- The half of a toy robot's arm that faces the body. The arm swings by hand through 47° and stays there by friction.
- Datum: the shoulder's axis at the arm's seam, forearm toward −y.
- Torso: a flat face 8.9 mm inward of the seam, with a 7.45 mm hole.
- In that hole turns a 5 mm pin whose end lies 8.5 mm from the seam. The end has a slot 1.2 mm wide and 1 mm deep, and a 2.3 mm screw comes through the pin. An O-ring, 5 × 1.5 mm, is squeezed between pin and hole, centred 11 mm from the seam, and makes the friction.
- The outer half has a 4.6 mm boss for that screw, ending 7 mm inward of the seam, and a 2 mm peg at y = −18, 3.5 mm long.
- Over the arm's seam the head is 15 mm above the axis; the pod is 13 mm below.
- Loads: 70 N outward, 0.34 N·m against the stops, 20 mN·m of friction from the pin.
- 200,000 a year, left and right.

Friction acts on the pin, and the arm has to feel it without working the screw loose. A 1 mm key across the pin's pocket therefore enters the slot and carries the 20 mN·m, about 5 N at each end.

The outer half's boss and the pin clamp a 1.5 mm floor between them. A pull of 70 N on this half presses the floor against the boss with 70 / 11.3 = 6 MPa.

The shoulder is a ball of R10.4, which clears head and pod. It is cut flat 8.7 mm from the seam, 0.2 mm off the torso. A 7.15 mm stub runs on 1 mm into the torso's hole and hides the pin.

The forearm tapers to a round tip at y = −33. A 2.2 mm hole at y = −18 takes the other half's peg and lines up the seam. The half is the same above and below the axis, so one mould serves both arms. It is moulded in ABS with 1.5 mm walls, then painted silver.

The part in CadQuery (millimetres):

```python
"""Arm inner."""

import math
import cadquery as cq

WALL = 1.7
RIB_DRAFT = 0.6
PLAY = 0.1
LEAD_IN = 0.3
CLEAR_D = 2.6
PIN_RUN_D = 2.2
BALL_Y, BALL_R, ARM_FLAT, ARM_WALL, ARM_RING_Y, ARM_PEG_Y = 1.6, 10.4, 8.7, 1.5, -21.8, -18
FOREARM = [(9.4, -2.9), (8.7, -11.4), (6.4, -22), (4, -29.4), (0, -33)]  # radius, y
SHOULDER_HOLE_D = 7.45
SHOULDER_PIN_D = 5
SHOULDER_STUB = 1.2
SHOULDER_KEY = 1


def arm_form(inset=0):
    """The arm, pointing to -y: a ball, a tapering forearm, and ring grooves between them and near the tip."""
    r = BALL_R - inset
    middle, end = math.radians(35), math.radians(-20)
    points = [(x - inset, y + inset * k / 12) for k, (x, y) in enumerate(FOREARM[:-1])]
    points.append((0, FOREARM[-1][1] + inset))
    profile = (
        cq.Workplane("XY")
        .moveTo(0, BALL_Y + r)
        .threePointArc(
            (r * math.cos(middle), BALL_Y + r * math.sin(middle)),
            (r * math.cos(end), BALL_Y + r * math.sin(end)),
        )
        .lineTo(*points[0])
        .spline(points[1:], tangents=[(0, -1), (-1.4, 0)], scale=False, includeCurrent=True)
        .close()
        .val()
    )
    sketch = cq.Sketch().face(profile)
    if not inset:
        sketch = (
            sketch.push([(FOREARM[2][0] + 0.1, ARM_RING_Y)])
            .circle(0.45, mode="s")
            .reset()
            .push([(FOREARM[0][0] + 0.35, FOREARM[0][1] + 0.25)])
            .circle(0.85, mode="s")
            .reset()
        )
    return cq.Workplane("ZY").placeSketch(sketch).revolve(360, (0, 0, 0), (0, 1, 0))


stub = -ARM_FLAT - SHOULDER_STUB

peg_boss = cq.Solid.makeCone(
    2, 2 + 9 * math.tan(math.radians(RIB_DRAFT)), 9, cq.Vector(0, ARM_PEG_Y, 0), cq.Vector(-1, 0, 0)
)
room = (
    arm_form(ARM_WALL)
    .cut(cq.Workplane("YZ", origin=(-ARM_FLAT + WALL, 0, 0)).rect(300, 300).extrude(-8))
    .cut(cq.Workplane(obj=peg_boss))
)

shoulder = (
    cq.Workplane("YZ", origin=(-ARM_FLAT + 1, 0, 0))
    .circle((SHOULDER_HOLE_D - 0.3) / 2)
    .extrude(-SHOULDER_STUB - 1)
    .faces("<X")
    .chamfer(LEAD_IN)
)
pin_hole = (
    cq.Workplane("YZ", origin=(stub - 1, 0, 0))
    .circle((SHOULDER_PIN_D + PLAY) / 2)
    .extrude(SHOULDER_STUB + 1.2)
)
# keys the shoulder pin
key = (
    cq.Workplane("YZ", origin=(0.3 - ARM_FLAT - SHOULDER_KEY, 0, 0))
    .rect(6, SHOULDER_KEY)
    .extrude(SHOULDER_KEY + 0.1)
)

half = (
    arm_form()
    .intersect(cq.Workplane("YZ").rect(300, 300).extrude(-ARM_FLAT))
    .union(shoulder)
    .cut(room)
    .cut(pin_hole)
    .union(key)
    .cut(cq.Workplane("YZ").circle(CLEAR_D / 2).extrude(stub))
    .copyWorkplane(cq.Workplane("YZ", origin=(0, ARM_PEG_Y, 0)))
    .cskHole(PIN_RUN_D, PIN_RUN_D + 2 * LEAD_IN, 90, depth=5)
)

result = half
```
